This plate carries one leaning outlet on the front of a socket board. One design must take both outlet sizes; 60,000 a year. Datum: middle of the plate's front face, x right, y up.

The cover's recess is 109.4 x 96.4 with corners of 9.2, and its ledge lies 3.9 behind the face, under 2 mm foam to be squeezed to 1.4. The ledge is open over 84 x 76. Cups of 7.6 diameter at (±44, ±32) have floors 11 behind the face, with screw holes from the rear.

The outlets' flanges are screwed on from the front at (±30, ±30). Their barrels lean 15 degrees to the right. The smaller is 62.8 across and crosses the face at x 2.3; the larger is 68.9 and crosses at x -3.3. A keyway 11.1 high reaches x 40.4 on the right. Pulling a plug loads the plate with 150 N. Water splashes on the front.

The plate is moulded in flame-retardant PC-ABS, 108 x 95 x 2.5, which leaves 0.7 all round in the recess.

One opening has to pass both barrels. Cut at a slant, the larger reaches furthest left and the smaller furthest right, so the slot is 75.5 x 69.2 and sits 2.4 left of the middle. A notch 12 high takes the keyway.

Eight bosses reach 11 behind the face. The outer four stand on the cups' floors, so the plate settles at the right height over its foam and the screws do not crush it. Their holes open to the rear and the front face stays whole there. The flange screws' holes open to the front and end 1.4 short of the boss ends, so no water gets through. Each of these screws carries 150 / 4 = 38 N.

The opening leaves only narrow strips above and below, so a rib 1.6 thick and 8.5 deep stiffens each.

CAD program (FreeCAD, mm):

```python
"""Socket plate."""

import math

import FreeCAD as App
import Part
from FreeCAD import Vector

DRAFT = 0.6
WALL = 2.5
PLATE_W = 108
PLATE_H = 95
PLATE_R = 8.5
BOSS_D = 7.2
BOSS_Z = -11
PILOT = 2.8
OPENING_H = 76
PLATE_SCREWS = [(sx * 44, sy * 32) for sx in (-1, 1) for sy in (-1, 1)]
CUTOUT_W, CUTOUT_H, CUTOUT_X, NOTCH_X = 75.5, 69.2, -2.4, 40.9
FLANGE_W = 91
FLANGE_H = 78.5
FLANGE_SCREWS = [(sx * 30, sy * 30) for sx in (-1, 1) for sy in (-1, 1)]
MARK_D, MARK_PITCH, MARKS = 2, 5, 3


def rectangle(w, h, r, z, x=0, y=0):
    """Wire of a rectangle centred on x, y, with corners of radius r."""
    a, b = w / 2 - r, h / 2 - r
    corners = [(a, b), (-a, b), (-a, -b), (a, -b)]
    points = [Vector(x + u, y + v, z) for u, v in corners]
    if not r:
        return Part.makePolygon(points + points[:1])
    edges = []
    for k, centre in enumerate(points):
        start, middle, end = [
            centre + Vector(r * math.cos(t), r * math.sin(t), 0)
            for t in (math.radians(90 * k + s) for s in (0, 45, 90))
        ]
        following = points[(k + 1) % 4]
        t = math.radians(90 * (k + 1))
        next_start = following + Vector(r * math.cos(t), r * math.sin(t), 0)
        edges.append(Part.Arc(start, middle, end).toShape())
        edges.append(Part.makeLine(end, next_start))
    return Part.Wire(edges)


def slab(w, h, r, z0, z1, at=((0, 0),)):
    """Rounded rectangles on z0, extruded to z1 and narrowing by the draft."""
    inset = abs(z1 - z0) * math.tan(math.radians(DRAFT))
    return [
        Part.makeLoft(
            [
                rectangle(w, h, r, z0, x, y),
                rectangle(w - 2 * inset, h - 2 * inset, r - inset if r else 0, z1, x, y),
            ],
            True,
            True,
        )
        for x, y in at
    ]


def post(d, z0, z1, at=((0, 0),)):
    """Round bosses or cored holes, d across on z0 and narrowing toward z1."""
    height = abs(z1 - z0)
    r1 = d / 2 - height * math.tan(math.radians(DRAFT))
    return [
        Part.makeCone(d / 2, r1, height, Vector(x, y, z0), Vector(0, 0, z1 - z0))
        for x, y in at
    ]


def pair(x, y=0):
    return [(-x, y), (x, y)]


def cutout(z0, z1):
    """The hole for either outlet's barrel and keyway."""
    r = CUTOUT_H / 2
    left = CUTOUT_X - CUTOUT_W / 2 + r
    right = CUTOUT_X + CUTOUT_W / 2 - r
    slot = Part.Wire([
        Part.makeLine(Vector(left, -r, z0), Vector(right, -r, z0)),
        Part.Arc(Vector(right, -r, z0), Vector(right + r, 0, z0), Vector(right, r, z0)).toShape(),
        Part.makeLine(Vector(right, r, z0), Vector(left, r, z0)),
        Part.Arc(Vector(left, r, z0), Vector(left - r, 0, z0), Vector(left, -r, z0)).toShape(),
    ])
    notch = rectangle(NOTCH_X, 12, 2, z0, NOTCH_X / 2)
    up = Vector(0, 0, z1 - z0)
    return Part.Face(slot).extrude(up).fuse(Part.Face(notch).extrude(up)).removeSplitter()


plate = slab(PLATE_W, PLATE_H, PLATE_R, -WALL, 0)[0]
plate = plate.makeFillet(0.5, [e for e in plate.Edges if e.CenterOfMass.z > -0.01])
plate = plate.fuse(post(BOSS_D, -WALL, BOSS_Z, FLANGE_SCREWS + PLATE_SCREWS)).removeSplitter()
plate = plate.cut(post(PILOT, 0, BOSS_Z + 1.4, FLANGE_SCREWS))
plate = plate.cut(post(PILOT, BOSS_Z, -WALL, PLATE_SCREWS))
plate = plate.cut(cutout(-WALL, 0))
# Ribs along the cutout carry the plug's pull
plate = plate.fuse(slab(77, 1.6, 0, -WALL, BOSS_Z, [(0, s * (CUTOUT_H + OPENING_H) / 4) for s in (-1, 1)]))
# Drilling marks for larger flanges
steps = [(k * MARK_PITCH, 0) for k in range(MARKS)] + [(0, k * MARK_PITCH) for k in range(1, MARKS)]
plate = plate.cut(post(MARK_D, 0, -1, [p for u, v in steps for s in (-1, 1) for p in pair(FLANGE_W / 2 + 0.5 - u, s * (FLANGE_H / 2 - 0.4 - v))]))

result = plate.removeSplitter()
Part.show(result)
```
